Inside a mains power module, an earthed metal cover lies above circuits at up to 440 V. If the cover is dented or a lead comes loose, the two must still not touch electrically. This part is the barrier, fixed to the cover's underside.

- Cover's flat underside: x = ±59.5 from its centre line, y from the case's rear face.
- Hexagonal spacers, 5.5 across flats, meet the cover at (2.5, 112), (-24, 43) and (22, 43), and in a row at y = 9.5. They must touch bare metal.
- A fan frame that slides out forwards begins at y = 231 and spans x = -60 to 20; stay behind it.
- Beside the fan stands a choke at 440 V, from x = 32 to 58; it reaches y = 249.
- In front of the choke, a lug of the front panel lies against the cover from y = 258.5; stay behind it too.
- At most 1 mm thick.
- Withstand 3 kV; flame-retardant.
- 50,000 a year.

A flat film is enough, so I cut it from 0.5 mm flame-retardant polycarbonate with a steel-rule die and stick it to the cover. At more than 10 kV/mm the film stands over 5 kV, against the 3 kV asked.

The sheet measures 116 x 239 mm with its tongue. Its sides stop 1.5 mm short of the cover's bends, so the film lies flat. It starts at y = 15, which leaves the rear row of spacers outside it and saves three holes. Behind the fan it ends at y = 227, 4 mm away.

Beside the fan that would be too short: the last 22 mm of the 440 V choke would lie under bare metal. So a tongue from x = 24 to 58 runs on to y = 254. It passes the choke by 5 mm and stays 4 mm clear of the fan's side and 4.5 mm behind the panel's lug.

The three remaining spacers pass through 7.2 mm holes. Their corners measure 6.35 mm across, so about 0.4 mm is left all round for placing the film by hand. The corners have a 2 mm radius, which suits a bent steel rule and is less likely to peel than a sharp point.

The part in OpenSCAD (millimetres):

```openscad
// Cover liner.

$fn = 96;

LINER = 0.5;
EARTH_PILLAR = [-55, 9.5];
PILLAR = [2.5, 112];
SPACERS = [EARTH_PILLAR, PILLAR, [-11, 9.5], [49, 9.5], [-24, 43], [22, 43]];
outline = [[-58, 15], [58, 15], [58, 254], [24, 254], [24, 227], [-58, 227]]; // a tongue beside the fan covers the choke
holes = [for (at = SPACERS) if (at[1] > 15) at];
fillet = 2;

module film() {
    linear_extrude(LINER)
        difference() {
            // rounds the outer corners and the inner one alike
            offset(r = fillet)
                offset(r = -2 * fillet)
                    offset(delta = fillet)
                        polygon(outline);
            for (at = holes)
                translate(at)
                    circle(r = 3.6);
        }
}

film();
```
